The rear ball bearing of a servo motor, 40 mm outside and 12 mm wide, must slide along its seat as the shaft warms, and must come out by hand in service, yet its outer ring may not creep round. The shield is cast aluminium, with a 46 mm bore 16 mm deep; a brake's centring spigot takes the outer 1.5 mm. On the floor of the bore lies a wave washer, squeezed to 2 mm under the bearing. Design the seat between shield and bearing for 355 N radial load, about 100 °C and 20,000 motors a year.

Aluminium grows about 10 millionths per kelvin more than the bearing, so over 80 K a bare 40 mm seat would open by 0.03 mm. A ring of C45, shrunk in, opens by only about half of that.

It is turned, then ground to 46.07 mm outside, a 0.07 mm shrink fit that lasts for about 150 K of warming. Shrinking closes the bore by about 0.03 mm, so this is ground to 40.04 mm and ends at 40.01 mm: free to slide, with little play.

The ring is 14 mm long, 2 mm for the washer and 12 mm for the bearing, and stops short of the brake's spigot. Halfway along the bearing a groove 2 mm wide and 42.4 mm across takes an O-ring of 1.5 mm cord. It presses on the outer ring and resists creep, but lets it slide. Under the groove 1.8 mm of wall remains. Chamfers of 0.5 mm lead the liner into the shield and the bearing into the liner.

The model, in CadQuery:

```python
"""Bearing liner. Its bore is ground over size, so that the bearing still floats once the liner is shrunk into the rear shield."""

import cadquery as cq

LEAD_IN = 0.5
LINER_GRIP = 0.07
REAR_BEARING = (17, 40, 12)
WAVE_GAP = 2
LINER_D, LINER_PLAY, LINER_GROOVE_D, LINER_GROOVE_W = 46, 0.01, 42.4, 2  # its steel seat, with an O-ring against creep
LINER_CLOSURE = 0.03  # by which its bore closes in the shield

LINER_L = REAR_BEARING[2] + WAVE_GAP
LINER_BORE, LINER_GROOVE_Z = REAR_BEARING[1] + LINER_PLAY + LINER_CLOSURE, WAVE_GAP + REAR_BEARING[2] / 2

liner = (
    cq.Workplane("XY")
    .circle((LINER_D + LINER_GRIP) / 2)
    .circle(LINER_BORE / 2)
    .extrude(LINER_L)
    .edges("%CIRCLE")
    .chamfer(LEAD_IN)
)
groove = cq.Workplane("XY", origin=(0, 0, LINER_GROOVE_Z)).cylinder(LINER_GROOVE_W, LINER_GROOVE_D / 2)

result = liner.cut(groove)
```
